Carries a magnetic encoder ring on the rear end of a hollow motor shaft at 4,000 rpm. Heights in mm from the ring's front face, forward positive.

- Encoder ring: 30 x 44 x 1. A sensor reads its rear face across 0.4, so the ring's height must be adjustable at assembly by about 0.2 either way.
- Shaft end at 2.4: bore 20 for 2.5 deep, then an M19 x 0.5 thread for 4.2. A shim ring 20 x 28 may lie on the end.
- A tube with a 15.6 collar turns inside at another speed.
- Inside the ring, a second hub, 29 across, fills heights 0 to 0.8 and also turns separately. It is fixed to the tube, and for brake service both are drawn out to the rear first.
- Fixed brake plate: recess 46.6 across from 0.7 to 1.3, then a bore of 40 up to 2.7.
- It must come off from the rear for brake service, with no room for a key outside the ring.
- 1,000 a year.

Adjustment and removal both come from screwing the hub into the shaft against a shim. The nominal shim is 0.3 mm; a thicker or thinner one moves the ring and sets the 0.4 mm reading gap. A 19.98 mm pilot centres the hub, because a thread alone would not. Two 2 mm holes at radius 13 take a pin spanner from the rear, inside the ring, once the tube is out with the second hub, which covers them.

I turn it from 11SMnPb30, which cuts the fine thread cleanly. The section steps round its neighbours. A 45.6 mm rim enters the plate's recess, and a 39 mm middle passes the 40 mm bore, each with 0.5 mm to spare. A hollow 30 mm across and 1.2 deep gives the second hub 0.4 mm of axial air, which leaves a 0.9 mm web under the shim's seat. The 16.4 mm bore clears the tube's collar by 0.4 mm. A lip 0.6 high holds the encoder ring at its outside while it is bonded.

The part in FreeCAD (millimetres):

```python
"""Motor hub. Carries the motor's encoder ring. A pin spanner screws it into the shaft, on a shim that is picked for the ring's air gap."""

import FreeCAD as App
import Part
from FreeCAD import Vector
from math import cos, radians, sin

FLOAT = 0.02
BOND = 0.04
Z_DRIVE = 3.5
DRIVE_T = 1
ENCODER_T = 1
LINK_H, CHIP_H, READ_GAP = 2, 0.9, 0.4
Z_DRIVE_TOP = Z_DRIVE + DRIVE_T
Z_ENCODER = Z_DRIVE_TOP + LINK_H
Z_RINGS = Z_ENCODER + ENCODER_T + CHIP_H + READ_GAP
MOTOR_RING = (30, 44, 1)
BRAKE_PLATE_BORE = 40
Z_SHAFT = 12.2
SHAFT_BORE = 16.4
HUB_PILOT, HUB_THREAD, RUN_OUT = (20, 2.5), (19, 0.5, 4.2), 1.2  # in the shaft's end: diameter, depth; diameter, pitch, length
HUB_SHIM, HUB_WEB_T, HUB_LIP, HUB_ROOM, SPANNER_R, SPANNER_D = (20, 28, 0.3), 0.8, (0.8, 0.6), 0.4, 13, 2
Z_HUBS = Z_RINGS + MOTOR_RING[2]


def polar(r, angle, z=0):
    return Vector(r * cos(radians(angle)), r * sin(radians(angle)), z)


def around(r, angles, z=0):
    return [polar(r, a, z) for a in angles]


def section(*points):
    """Half section through (radius, height); a third figure breaks that corner."""
    corners = [Vector(p[0], 0, p[1]) for p in points]
    outline = []
    for i, p in enumerate(points):
        corner = corners[i]
        if len(p) == 3:
            for neighbour in (corners[i - 1], corners[(i + 1) % len(corners)]):
                outline.append(corner + (neighbour - corner).normalize() * p[2])
        else:
            outline.append(corner)
    return Part.Face(Part.makePolygon(outline + outline[:1]))


def motor_hub_section():
    bore, pilot, thread, lip, dish = SHAFT_BORE / 2, (HUB_PILOT[0] - FLOAT) / 2, HUB_THREAD[0] / 2, (MOTOR_RING[1] + BOND) / 2, BRAKE_PLATE_BORE / 2 - 0.5
    rim, room, end = MOTOR_RING[1] / 2 + HUB_LIP[0], HUB_WEB_T + HUB_ROOM, Z_SHAFT - Z_HUBS
    seat, step, top = end - HUB_SHIM[2], end + HUB_PILOT[1] - RUN_OUT, end + HUB_PILOT[1] + HUB_THREAD[2] - RUN_OUT
    return section((MOTOR_RING[0] / 2, 0), (lip, 0), (lip, -HUB_LIP[1], 0.2), (rim, -HUB_LIP[1]), (rim, HUB_WEB_T), (dish, HUB_WEB_T), (dish, seat, 0.2), (pilot, seat), (pilot, step, 0.2),
                   (thread, step), (thread, top, 0.4), (bore, top), (bore, room, 0.2), (MOTOR_RING[0] / 2, room))


hub = motor_hub_section().revolve(Vector(0, 0, 0), Vector(0, 0, 1), 360)
holes = [Part.makeCylinder(SPANNER_D / 2, hub.BoundBox.ZMax, p) for p in around(SPANNER_R, (0, 180))]
hub = hub.cut(holes)

result = hub
Part.show(result)
```
